A 74 g action camera rides on this tray above a drone's body, held by a 10 mm wide strap that passes round the tray. Four rubber dampers, on a 34 mm square about its centre, carry it 6 mm above the plate below; each has a groove for 2 mm sheet and a neck for a 6.5 mm hole. Landings reach 3 g on damp grass, and 3,000 trays are needed a year.

The load is small: 0.074 x 3 x 9.81 = 2.2 N over four dampers. The damper grooves settle the thickness at 2 mm, and FR4 sheet, drilled and routed, is stiff enough at that and does not mind damp.

The tray is 46 mm square over its corners, which leaves 2.75 mm of sheet outside each damper hole. Between the corners the sides draw in to a waist 25 mm wide. The strap lies in this waist, where the shoulders stop it sliding fore and aft, and passes beneath through the 6 mm gap.

Two triangular windows and shallow hollows in the ends take out sheet that carries little. There is a 5 mm hole in the centre.

The model, in build123d:

```python
"""Camera tray."""

from build123d import *

PLATE_T = 2
INSIDE_R = 1  # corners of the triangular windows
TRAY_Y, DAMPER_SQUARE = -131.3, 34
DAMPER_HOLE = 6.5
TRAY_HALF, TRAY_LUG_R, TRAY_R, TRAY_HOLE_D = 23, 5.5, 3, 5
TRAY_WAIST = [(TRAY_HALF, 12), (12.5, 8)]  # takes the camera's strap
TRAY_END = [(7, 20), (13, TRAY_HALF)]
TRAY_TRIANGLE = (16.5, 8.5, 8)  # base, apex, half width


def both_sides(points):
    return [(side * x, y) for x, y in points for side in (1, -1)]


DAMPERS = both_sides([(DAMPER_SQUARE / 2, TRAY_Y + way * DAMPER_SQUARE / 2) for way in (1, -1)])


def rounded(corners, radius=0):
    """A face through corners (x, y), rounded to radius; a third value is that corner's own radius."""
    with BuildSketch() as face:
        with BuildLine():
            FilletPolyline(*[c[:2] for c in corners], radius=[c[2] if len(c) > 2 else radius for c in corners], close=True)
        make_face()
    return face.sketch


def mirrored(side):
    """The corners of a plate's right side, then those of its left."""
    return [*side, *[(-x, y, *r) for x, y, *r in reversed(side)]]


def flipped(side):
    """The same corners on the other side of the x axis, on the way back."""
    return [(x, -y, *r) for x, y, *r in reversed(side)]


def triangle(base, apex, half):
    """A triangular window that points along x."""
    return rounded([(base, half), (apex, 0), (base, -half)], INSIDE_R)


lugs = [(x, y - TRAY_Y) for x, y in DAMPERS]
quarter = [*TRAY_END, (TRAY_HALF, TRAY_HALF, TRAY_LUG_R), *TRAY_WAIST]
with BuildPart() as tray:
    extrude(rounded(mirrored(quarter + flipped(quarter)), TRAY_R), PLATE_T)
    with BuildSketch():
        Circle(TRAY_HOLE_D / 2)
        with Locations(*lugs):
            Circle(DAMPER_HOLE / 2)
        for angle in (90, -90):
            add(triangle(*TRAY_TRIANGLE), rotation=angle)
    extrude(amount=PLATE_T, mode=Mode.SUBTRACT)

result = tray.part
```
